Gas cylinders hang outboard of a submersible's keels on plates that this post holds up. It stands on a keel, a box section 150 mm wide whose corners are rounded to 16 mm, so that 118 mm of its top is flat, and is welded there. Its head meets the underside of a level plate, 120 mm wide fore and aft, 297.5 mm higher. With the craft swinging on its hook, the cylinders weigh up to 5.8 kN, 425 mm outboard of the post's middle, and nearly all of it can fall on one post. The sea stands at 9.1 MPa around it, and trapped air upsets the trim. Four a year.

The post is bent outboard by 5.8 kN x 425 mm = 2.5 kN m. I stand a 150 x 100 x 12 box section of 6061-T6 with its deep side across the craft. Its modulus is about 190,000 mm³ that way, so the stress is 13 MPa. It is as wide as the keel, so its two narrow walls, which take most of the bending, stand over the keel's rounded corners. The groove under each opens from 0.5 mm at the wall's inner face to 16 mm at its outer one, and must be filled with weld over the full 12 mm of the wall.

Keel and plate close both ends, and flat walls cannot hold 9.1 MPa, so the post floods. An 18 mm hole runs through both wide faces 40 mm above the foot, and another 40 mm below the head. Water enters low and air leaves high, but for about 0.3 L above the upper hole. Both lie on the middle line of the wide faces, where this bending puts no stress. The piece is sawn square at 297.5 mm and drilled.

The model, in CadQuery:

```python
"""Rack post."""

import cadquery as cq

FLOOD_D, FLOOD_END = 18, 40  # every closed box section is open to the sea, which would crush it otherwise, and lets its air out at the top
BOX_W, BOX_H, BOX_WALL, BOX_R = 150, 100, 12, 16
KEEL_Z = 430
KEEL_TOP = KEEL_Z + BOX_H
RACK_Z = 840
RACK_T = 25


def box_section(length, width=BOX_W, height=BOX_H, wall=BOX_WALL, radius=BOX_R):
    outer = cq.Workplane("XY").rect(width, height).extrude(length).edges("|Z").fillet(radius)
    inner = (
        cq.Workplane("XY")
        .rect(width - 2 * wall, height - 2 * wall)
        .extrude(length)
        .edges("|Z")
        .fillet(radius - wall)
    )
    return outer.cut(inner)


length = RACK_Z - RACK_T / 2 - KEEL_TOP

# A hole through both walls of a box section.
flood = (
    cq.Workplane("XZ")
    .pushPoints([(0, FLOOD_END), (0, length - FLOOD_END)])
    .circle(FLOOD_D / 2)
    .extrude(BOX_H, both=True)
)

result = box_section(length).cut(flood)
```
